Background: a retaining strip clamps the upright edge of a door's glass pane from inside the cabinet. It comes off when a pane is replaced.

What it must fit, measured outward from the window's edge:
- The window is 345 mm high. The strip must not show through it.
- The pane reaches 8 mm out and has foam tape on its face, which the strip presses.
- A steel support rail, level with the squeezed tape, runs from 10 to 22 mm out. The strip seats on it.
- The rail has pilot holes for 3.5 mm tapping screws, 14.5 mm out and 150 mm above and below mid-height.
- Strips along the top and bottom of the window leave 346 mm between them.
- The latch begins 44 mm out.
- The strip carries the tape's push, and a hand's push on the glass from outside; chamber pressure presses the pane away from it.

3,000 are needed each year.

The rail below already sets the tape's squeeze, so this strip only has to stay straight between two screws 300 mm apart. I fold it from 1 mm DC01 as an angle. The flat leg starts 0.5 mm outside the window's edge, so it stays out of sight, and covers 7.5 mm of the pane. The outer edge turns down 5 mm just outside the rail. That lip stiffens the strip between the screws and hides the rail's edge.

Two 4 mm holes give the 3.5 mm screws enough play to find their pilots. The length equals the window's 345 mm and leaves 0.5 mm to the strip at each end. It is laser cut, folded and powder coated on its own, because it has to come off the door.

The model, in build123d:

```python
"""Short bead."""

from build123d import *

SKIN = 1.2
THIN = 1
WINDOW_H = 345
GLASS = 5
BED = 2.1
BEAD_Z, BEAD_SCREW = SKIN + GLASS + 2 * BED, 14.5
SHORT_SCREWS = (-150, 150)


def folded(t, *points, bend=1):
    """Section of sheet that lies to the left of a line; bend is the inside radius in thicknesses."""
    line = [Vector(point) for point in points]
    lefts = [Vector(0, 0, 1).cross(b - a).normalized() for a, b in zip(line, line[1:])]
    other = [p + (m + n) * t / (1 + m.dot(n)) for p, m, n in zip(line, lefts[:1] + lefts, lefts + lefts[-1:])]
    with BuildSketch() as section:
        Polygon(line + other[::-1], align=None)
        for p, q, m, n in zip(line[1:], other[1:], lefts, lefts[1:]):
            for corner, radius in zip((q, p) if m.cross(n).Z > 0 else (p, q), (bend * t, bend * t + t)):
                fillet(section.vertices().sort_by_distance(corner)[0], radius)
    return section.sketch


def bar(section, length, plane=Plane.YZ):
    with BuildPart() as part:
        with BuildSketch(plane):
            add(section)
        extrude(amount=length / 2, both=True)
    return part.part


def glazing_bar(section, length, screws, hole):
    """y is measured outward from the window's edge."""
    with BuildPart() as part:
        add(bar(section, length))
        with Locations([(x, BEAD_SCREW) for x in screws]):
            Hole(hole / 2)
    return part.part


length = WINDOW_H
screws = SHORT_SCREWS

result = glazing_bar(folded(THIN, (0.5, BEAD_Z), (22.5, BEAD_Z), (22.5, BEAD_Z - 5)), length, screws, 4)
```
